A wheeled table for a robot cell stands on four corner posts. Design the post.
- Its lower end is 100 mm above the floor. An 80 mm wide beam rests on its upper end, 830 mm above the floor.
- The beam is held by two M8 bolts from above, 40 mm apart, in a row 20 mm outward of the post's axis. They enter 15.5 mm.
- A levelling foot with an M12 stud screws in from below, on the axis. It enters 28 mm and must be able to go 25 mm further.
- Corner brackets sit on two adjoining faces, each held by two M8 screws, 40 mm apart and 149 mm above the lower end.
- The cell weighs 150 kg. On an uneven floor two opposite posts carry it all, 736 N each.
- 8,000 a year.

736 N is little for any post of this height, so the joints decide the section. I choose extruded 80 x 80 mm profile in 6063-T6, sawn to 730 mm.

Each face has two T-slots at 40 mm pitch, with 8 mm mouths and 4.5 mm lips. The brackets' screws go into slot nuts there, so the sides need no drilling and a bracket can be shifted before it is tightened.

The extrusion already has the holes for the end threads: four of 6.8 mm at 40 mm spacing and one of 10.2 mm in the centre, the tapping sizes of M8 and M12. The ends are only tapped. Two M8 threads, 18 mm deep, take the beam's bolts. The M12 thread is 55 mm deep, so the foot's stud can go in 27 mm beyond its 28 mm of engagement.

The part in CadQuery (millimetres):

```python
"""Leg. The origin is on its axis at mid-length, 365 above the lower end; +z points up and +y outward."""

import cadquery as cq

TOP = 970
SLAB_H = 60
POST_W, POST_PITCH, POST_LIP, POST_INNER, POST_DEEP, POST_CORE, POST_CENTRE = 80, 40, 4.5, 20, 12.2, 6.8, 10.2
SLOT = 8
FLOOR_GAP = 100
RAIL_Z, LOW_Z = TOP - SLAB_H - POST_W / 2, FLOOR_GAP + POST_W / 2
LEG_L = RAIL_Z - LOW_Z
PITCH = {8: 1.25, 12: 1.75}


def turned(points, k):
    """The points after k quarter turns about the axis."""
    corners = [complex(x, y) * 1j ** k for x, y in points]
    return [(c.real, c.imag) for c in corners]


def slotted_outline():
    """The corners of a profile with T-slots at its pitch on all four sides."""
    flank = POST_DEEP - (POST_INNER - SLOT - 1) / 2
    half = [
        (SLOT / 2, 0),
        (SLOT / 2, POST_LIP),
        (POST_INNER / 2, POST_LIP),
        (POST_INNER / 2, flank),
        (SLOT / 2 + 0.5, POST_DEEP),
    ]
    edge = [(1.5 - POST_W / 2, 0)]
    for middle in (-POST_PITCH / 2, POST_PITCH / 2):
        edge += [(middle - u, v) for u, v in half] + [(middle + u, v) for u, v in reversed(half)]
    edge.append((POST_W / 2 - 1.5, 0))
    side = [(u, v - POST_W / 2) for u, v in edge]
    return [p for k in range(4) for p in turned(side, k)]


voids = [
    [(7.5, 37), (-7.5, 37), (-7.5, 32), (-11.5, 27.5), (-11.5, 15), (-5.5, 9), (5.5, 9), (11.5, 15), (11.5, 27.5), (7.5, 32)],
    [(32.5, 32.5), (37.5, 32.5), (37.5, 37.5), (32.5, 37.5)],
]

section = cq.Workplane("XY", origin=(0, 0, -LEG_L / 2)).polyline(slotted_outline()).close()
for v in voids:
    for k in range(4):
        section = section.polyline(turned(v, k)).close()
section = (
    section.pushPoints([(0, 0)])
    .circle(POST_CENTRE / 2)
    .rarray(POST_PITCH, POST_PITCH, 2, 2)
    .circle(POST_CORE / 2)
)
bar = section.extrude(LEG_L)

CORES = (-POST_PITCH / 2, POST_PITCH / 2)

# M8 threads in the two outer cores of the upper end
bar = (
    bar.faces(">Z")
    .workplane(origin=(0, 0, LEG_L / 2))
    .pushPoints([(x, CORES[1]) for x in CORES])
    .hole(8, 18)
)

# M12 thread in the lower end, with its pilot hole below it
bar = (
    bar.faces("<Z")
    .workplane(origin=(0, 0, -LEG_L / 2))
    .hole(12 - PITCH[12], 55 + 1.6 * PITCH[12])
    .faces("<Z")
    .workplane(origin=(0, 0, -LEG_L / 2))
    .hole(12, 55)
)

result = bar
```
